This rail runs lengthwise in the base of a transport cart and carries the inner edge of two caster mounts. Take the rear cross pipe's centre as datum; the front one lies at 1000 mm. Clamp sockets for 28 mm pipe reach 68 mm inward from each centre, and a 6 mm bolt crosses each socket at 25. The mounts bear on the rail's underside, centred at 141 and 835. From each, two 6 mm pins stand up 4 mm, 30 mm before and behind its centre, to keep it in place and in line. Other pipes clamp to it at 231, 395 and 615; at each of the last two a sprung drive pushes up with 95 N. A caster can push up with 450 N on this rail. Production is 200 rails a year, for dry indoor use.

The sockets call for 28 mm pipe, so I use S235 tube with a 1 mm wall, sawn and powder coated. At 926 mm long, each end stops 37 mm from the cross pipe's centre: 9 mm clear of the bolt, with 31 mm left in the socket.

The pins need four holes, at 74, 134, 768 and 828 mm from the rear end. They go through the lower wall only, since the pins stand just 4 mm proud. At 6.2 mm they let the pins enter without forcing, provided that they are plugged while the rail is coated: 0.08 mm of powder all round would leave 6.04. A drilling jig sets all four, because each pair must match its pins' spacing, and only holes on one straight line along the pipe keep the casters in line.

The stress is highest at the hole 805 mm from the datum. Taken as a point load at 835, the front caster gives 450 × 165 × 805/1000 = 60 N m there. The drive adds 95 × (395 + 615) × 195/1000 = 19 N m, and the rear caster, if it pushes as hard at the same time, 450 × 141 × 195/1000 = 12 N m: 91 N m in all. A hole in the lowest fibre cuts the section modulus from 553 to about 440 mm³, so the stress is some 207 MPa against 235.

CAD program (CadQuery, mm):

```python
"""Inner rail. A long rail with holes in its underside for the caster mounts' pins.
z runs forward from the rail's rear end, which lies 37 ahead of the rear cross pipe's centre; -y is down."""

import cadquery as cq

PIPE, PIPE_WALL = 28, 1
R = PIPE / 2
LENGTH = 1000
PIPE_GAP = 37
CASTER_PINS = 60
CASTER_PIN_HOLE = 6.2
X_CASTERS = (141, 835)


def tube(d, wall, length):
    return cq.Workplane("XY").circle(d / 2).circle(d / 2 - wall).extrude(length)


def make_long_rail():
    return tube(PIPE, PIPE_WALL, LENGTH - 2 * PIPE_GAP)


CASTER_PINS_AT = [x + u - PIPE_GAP for x in X_CASTERS for u in (-CASTER_PINS / 2, CASTER_PINS / 2)]

pin_holes = (
    cq.Workplane("XZ", origin=(0, -(R + 1), 0))
    .pushPoints([(0, z) for z in CASTER_PINS_AT])
    .circle(CASTER_PIN_HOLE / 2)
    .extrude(-R)
)

result = make_long_rail().cut(pin_holes)
```
